Two upright leg cassettes of a walking toy hang from rods at their top, and their lower edges must be kept 60 mm apart, centre to centre. Each cassette is two 2 mm plates with a 5.4 mm gap. Every plate has two round notches of 3.25 mm, 12.8 mm below the cross shaft and 7.8 mm to each side of it, open downward through mouths 2.5 mm wide. The gearbox between the cassettes ends 10.6 mm below the shaft. A child leaning on the toy loads the tie with about 6 N, pushing or pulling. It goes on last, by hand, from below, at a rate of 100,000 a year.

I make one flat ABS moulding, parted on its middle plane: two bars joined by a diagonal cross, with four pins pointing outward. At 2.4 mm thick, the bars and cross stay 1 mm under the gearbox.

Each pin must pass two mouths narrower than itself. At the inner plate it has flats 2.4 mm apart, which slip through the 2.5 mm mouth. The outer end is 3.1 mm round and split by a 1.1 mm slot, so each half closes by 0.3 mm and springs open in the notch. It must close that far already at the outer plate's near face, 4.2 mm from the slot's root. A half is 1 mm thick, and its round back lies 0.59 mm from the neutral axis, so it strains 3 × 0.59 × 0.3 / 4.2² = 3.0%. That is too much for ABS, which bears about 2% in a snap made a few times. Before the part is made, the outer ends need flats 2.8 mm apart, facing the sides of the mouth, where they cross the outer plate. Each half then closes by 0.15 mm and strains 1.5%, and still catches behind the mouth.

To hold the spacing both ways, the inner plate lies between the bar and a 3.9 mm bead on the pin, with 0.1 mm on either side. A second bead stands inside the outer plate.

The part in build123d (millimetres):

```python
"""Brace. Ties the cassettes together underneath: each inner plate lies between a bar and the beads of two forked pins.
The origin is midway between the cassettes, 12.8 mm below the cross shaft and level with the notches; Z is up, and the pins point to +Y and -Y."""

from build123d import *

LEAD = 0.3  # the pins stand so far out past the outer plates
CASSETTE_Y = 30
PLATE_T = 2
PLATE_GAP = 5.4
CASSETTE_HALF = PLATE_GAP / 2 + PLATE_T
NOTCH_AT, NOTCH_MOUTH = (7.8, -12.8), 2.5
BRACE_D, BRACE_BAR, BRACE_BEAD_D, BRACE_KNOT_D = 3.1, (3, 2.4), 3.9, 5  # under the body
FORK_SLOT, FORK_L, FORK_FLATS = 1.1, 6.5, NOTCH_MOUTH - 0.1  # the pins pass the inner plates by flats and spring into the outer ones
BRACE_BAR_L, BRACE_BAR_Y = 2 * NOTCH_AT[0] + BRACE_D + 1, CASSETTE_Y - CASSETTE_HALF - 0.1 - BRACE_BAR[0] / 2
ON_BASE = (Align.CENTER, Align.CENTER, Align.MIN)


def both_sides(point):
    return point, (-point[0], point[1])


def brace_pin():
    """Z runs outward from the middle of the cassette."""
    root, bar = BRACE_BAR_Y - CASSETTE_Y - 1, BRACE_BAR_Y + BRACE_BAR[0] / 2 - CASSETTE_Y
    with BuildPart() as pin:
        with Locations((0, 0, root)):
            Cylinder(BRACE_D / 2, CASSETTE_HALF + LEAD - root, align=ON_BASE)
        fillet(pin.edges().filter_by(GeomType.CIRCLE), 0.6)
        with Locations((0, 0, PLATE_GAP / 2 - 0.6), (0, 0, 0.6 - PLATE_GAP / 2)):
            Torus(BRACE_BEAD_D / 2 - 0.5, 0.5)
        with BuildSketch(Plane.XZ):
            with Locations((0, CASSETTE_HALF + LEAD)):
                SlotOverall(2 * FORK_L, FORK_SLOT, rotation=90)
            with Locations(*both_sides(((FORK_FLATS + BRACE_D) / 2, bar))):
                Rectangle(BRACE_D, PLATE_T + 0.2, align=(Align.CENTER, Align.MIN))
        extrude(amount=BRACE_BEAD_D, both=True, mode=Mode.SUBTRACT)
    return pin.part


with BuildSketch() as cross:
    for side in (-1, 1):
        SlotCenterPoint((0, 0), (side * (NOTCH_AT[0] - 0.6), BRACE_BAR_Y - 0.3), BRACE_BAR[0] - 0.4)
        with Locations((0, side * BRACE_BAR_Y)):
            RectangleRounded(BRACE_BAR_L, BRACE_BAR[0], 0.6)
    Circle(BRACE_KNOT_D / 2)
with BuildPart() as brace:
    extrude(cross.sketch, BRACE_BAR[1] / 2, both=True)
    with Locations(*[Pos(x, side * CASSETTE_Y) * Rot(-90 * side, 0, 0) for x, _ in both_sides(NOTCH_AT) for side in (-1, 1)]):
        add(brace_pin())

result = brace.part
```
